This cover keeps rain and spray off the electronics of a six-arm drone, in full sun, and comes off for service; 1,200 are needed a year. Measured from the centre of the floor plate's top face, units and leads reach 92 mm high near the middle, a frame plate 50 to 53 mm up reaches out 149 mm between the arms and 155 along them, and screw heads on it reach 57 mm at a radius of 149. Every 60 degrees from +x an arm leaves through a rubber boot that is, unsqueezed, 58.3 mm wide half-way up and 50.7 high, with sides leaning 3 degrees; a foam gasket on the floor is 2 mm thick when squeezed, five brackets at 30, 90, 150, 210 and 330 degrees offer M3 threads 22 mm up on faces 153.8 mm out that lean in by 2 degrees, one in the middle but two 11 mm to either side at 210 and 330, where the foot of a satellite receiver's mast, 30 mm wide and 20 high, is screwed on from outside through the cover, and the mast's 2.5 mm lead enters at the floor.

Sun and chemicals point to ASA, which weathers better than ABS. The double curves and 1,200 a year justify a mould. The wall is 2.5 mm throughout.

A raised crown covers the electronics: inside, it is 100 mm above the floor in the middle. Round it the roof drops to a lower shoulder, which would touch the screw heads at the arms. Six collars, 88 mm wide, lift it there to 59.5 mm inside and leave 2.5 mm over the heads.

Everything is drawn straight up. The sides have 2 degrees of draft, which suits the brackets, and the collars 3. The arm ports are open at the rim and lean with the boots, so the core can shut them off without slides. They are slightly tighter than the boots and squeeze them.

The seven 3.4 mm screw holes lie across the draw and are drilled afterwards. Small notches in the rim let the two leads in. The sprue is at the crown, so the melt runs evenly to all six collars.

The part in build123d (millimetres):

```python
"""Canopy. z = 0 is at the arms' axes, 25 mm above the floor plate's top face."""

import functools
import math
from build123d import *

ARMS = range(6)  # arm 1 points to +x, the others follow anticlockwise
FOAM_GAP = 2
PLATE_GAP = 50
PLATE_FLAT = 149
PLATE_IN = PLATE_GAP / 2
CLEAR = {3: 3.4, 4: 4.5, 5: 5.5}
CANOPY_FLAT, CANOPY_REACH, CANOPY_RIM, CANOPY_WALL, CANOPY_DRAFT = 157, 165, FOAM_GAP - PLATE_IN, 2.5, 2
DOME_TOP, DOME_EDGE = 60, (200, 14)  # the low shoulder: height in the middle, radius and height of its edge
CROWN_TOP, CROWN_EDGE, CROWN_RIM, CROWN_FOOT = 78, (200, 58.5), 71, 10  # the raised middle: a flatter dome between four conical banks
FLANK, BACK, VISOR = (215, -12, 321, 22), (0, -582, 700, 42), (0, -12, 112, 42)  # each bank: its centre, its radius at the crown's rim, and its slope
CROWN_CORNER, CROWN_CREASE, CROWN_ROOT, EAVE_ROUND, COLLAR_ROOT = 14, 4, 5, 6, 2
COLLAR_REACH, COLLAR_W, COLLAR_L, COLLAR_TOP, COLLAR_CORNER, COLLAR_DRAFT = 172, 88, 60, 37, 13, 3
NOTCH_W, NOTCH_TOP, NOTCH_LEAN = 55, PLATE_IN, 3
CANOPY_SCREW_Z, MAST_SCREW_Y, MAST_LEAD_Z = -3, 11, CANOPY_RIM + 2.3
MAST_FACES = (210, 330)
X = Vector(1, 0, 0)
Z = Vector(0, 0, 1)


def cos(a):
    return math.cos(math.radians(a))


def tan(a):
    return math.tan(math.radians(a))


def facing(point, way=Z):
    return Location(Plane(Vector(point), z_dir=Vector(way)))


def spot(place, *point):
    return (place * Pos(*point)).position


def heading(place, way=Z):
    return spot(place, *way) - place.position


def turned(*profile):
    """A solid of revolution about z, from (radius, z) points."""
    with BuildPart() as solid:
        with BuildSketch(Plane.XZ):
            Polygon(*profile, align=None)
        revolve(axis=Axis.Z)
    return solid.part


def hole(point, way, d, depth):
    return {"at": tuple(Vector(point)), "along": tuple(Vector(way)), "d": d, "depth": depth}


def drill(holes):
    """Cuts holes with their drill points; threads stand at their major diameter."""
    cutters = []
    for h in holes:
        r, wide = h["d"] / 2, h.get("ream", h["d"]) / 2
        mouth = [(h["tap"] / 2, 0), (h["tap"] / 2, h["tap_depth"]), (r, h["tap_depth"])] if "tap" in h else [(wide, 0)]
        cutters.append(facing(h["at"], h["along"]) * turned((0, 0), *mouth, (wide, h["depth"]), (0, h["depth"] + r / tan(59))))
    add(cutters, mode=Mode.SUBTRACT)


def frame_outline(flat, reach, corner):
    """Twelve sides: six between the arms and six across them."""
    with BuildSketch() as outline:
        RegularPolygon(flat, 6, major_radius=False)
        RegularPolygon(reach, 6, major_radius=False, rotation=30, mode=Mode.INTERSECT)
        fillet(outline.vertices(), corner)
    return outline.sketch


def mirrored(half):
    """A whole outline from the points of its right half."""
    return [*half, *((-x, y) for x, y in reversed(half))]


FACES = (30, 90, 150, 210, 330)  # the canopy's sides that carry a bracket
WALL = Pos(CANOPY_FLAT - (CANOPY_SCREW_Z - CANOPY_RIM) * tan(CANOPY_DRAFT), 0, CANOPY_SCREW_Z) * Rot(0, -CANOPY_DRAFT, 0)  # on the canopy's side, x outward
WALL_SCREWS = [Rot(0, 0, a) * WALL * Pos(0, y, 0) for a in FACES for y in ((-MAST_SCREW_Y, MAST_SCREW_Y) if a in MAST_FACES else (0,))]


def dome(top, edge, low, inset):
    with BuildPart() as solid:
        with BuildSketch(Plane.YZ):
            with BuildLine():
                arc = TangentArc((0, top - inset), (-edge[0], edge[1] - 1.05 * inset), tangent=(-1, 0))
                Polyline(arc @ 1, (-edge[0], low), (0, low), arc @ 0)
            make_face()
        revolve(axis=Axis.Z)
    return solid.part


def bank(x, y, r, slope, inset):
    """The cone whose side is one bank of the crown."""
    radii = (r - inset / cos(slope) + (CROWN_RIM - z) * tan(slope) for z in (CROWN_FOOT, CROWN_TOP + 1))
    return Pos(x, y, CROWN_FOOT) * Solid.make_cone(*radii, CROWN_TOP + 1 - CROWN_FOOT).rotate(Axis.Z, -90 if y < -r / 2 else 90)


def canopy_crown(inset):
    """Square at the back, bowed at the flanks, and ending in a half-round visor in front."""
    with BuildPart() as crown:
        add(dome(CROWN_TOP, CROWN_EDGE, CROWN_FOOT, inset))
        for sizes in (FLANK, (-FLANK[0], *FLANK[1:]), BACK):
            add(bank(*sizes, inset), mode=Mode.INTERSECT)
        with BuildPart(mode=Mode.INTERSECT):
            add(bank(*VISOR, inset))
            with Locations(VISOR[:2]):
                Box(2 * COLLAR_REACH, 2 * COLLAR_REACH, 2 * CROWN_TOP, align=(Align.CENTER, Align.MIN, Align.MIN))
        fillet([e for e in crown.edges() if CROWN_FOOT + 1 < e.center().Z < DOME_TOP and abs(e.center().X) > 1], CROWN_CORNER - inset)
        fillet([e for e in crown.edges() if e.center().Z > DOME_TOP and abs(e.center().Z - (e @ 0).Z) < CROWN_CREASE and abs((e @ 0).Z - (e @ 1).Z) < CROWN_CREASE], CROWN_CREASE - inset)
    return crown.part


@functools.cache
def canopy_form(inset):
    """The canopy as a solid, or with an inset the room under it."""
    with BuildPart() as collar:
        with BuildSketch(Plane.XY.offset(CANOPY_RIM)):
            with Locations((COLLAR_REACH - COLLAR_L / 2, 0)):
                RectangleRounded(COLLAR_L - 2 * inset, COLLAR_W - 2 * inset, COLLAR_CORNER - inset)
        extrude(amount=COLLAR_TOP - inset - CANOPY_RIM, taper=COLLAR_DRAFT)
        fillet(collar.edges().group_by(Axis.Z)[-1], 5 - inset)
    with BuildPart() as form:
        add(dome(DOME_TOP, DOME_EDGE, CANOPY_RIM - 5, inset))
        add(canopy_crown(inset))
        fillet(form.edges(Select.NEW), CROWN_ROOT + inset)
        with BuildSketch(Plane.XY.offset(CANOPY_RIM)):
            add(frame_outline(CANOPY_FLAT - inset, CANOPY_REACH - inset, 10 - inset))
        extrude(amount=CROWN_TOP - CANOPY_RIM + 1, taper=CANOPY_DRAFT, mode=Mode.INTERSECT)
        fillet([e for e in form.edges(Select.NEW) if e.bounding_box().min.Z > 0], EAVE_ROUND - inset)
        with PolarLocations(0, 6):
            add(collar.part)
        fillet([e for e in form.edges(Select.NEW) if e.center().Z > CANOPY_RIM + 1], COLLAR_ROOT + inset)
    return form.part


CANOPY_HOLES = [hole(spot(at, 1, 0, 0), heading(at, -X), CLEAR[3], CANOPY_WALL + 2) for at in WALL_SCREWS]


def canopy_ports():
    """The six openings that the arms leave by, and a notch under each mast for its lead."""
    lean = (NOTCH_TOP - CANOPY_RIM + 1) * tan(NOTCH_LEAN)
    with BuildPart() as ports:
        for i in ARMS:
            with BuildSketch(Plane.YZ.rotated((0, 0, 60 * i)).offset(PLATE_FLAT)) as port:
                Polygon(*mirrored([(NOTCH_W / 2 + lean, CANOPY_RIM - 1), (NOTCH_W / 2, NOTCH_TOP)]), align=None)
                fillet(port.vertices().group_by(Axis.Y)[-1], 7)
        for face in MAST_FACES:
            with BuildSketch(Plane.YZ.rotated((0, 0, face)).offset(PLATE_FLAT)):
                Polygon(*mirrored([(3, CANOPY_RIM - 1), (2, MAST_LEAD_Z + 1.5)]), align=None)
        extrude(amount=COLLAR_L)
    return ports.part


machined = True

with BuildPart() as canopy:
    add(canopy_form(0))
    add(canopy_form(CANOPY_WALL), mode=Mode.SUBTRACT)
    add(canopy_ports(), mode=Mode.SUBTRACT)
    if machined:
        drill(CANOPY_HOLES)

result = canopy.part
```
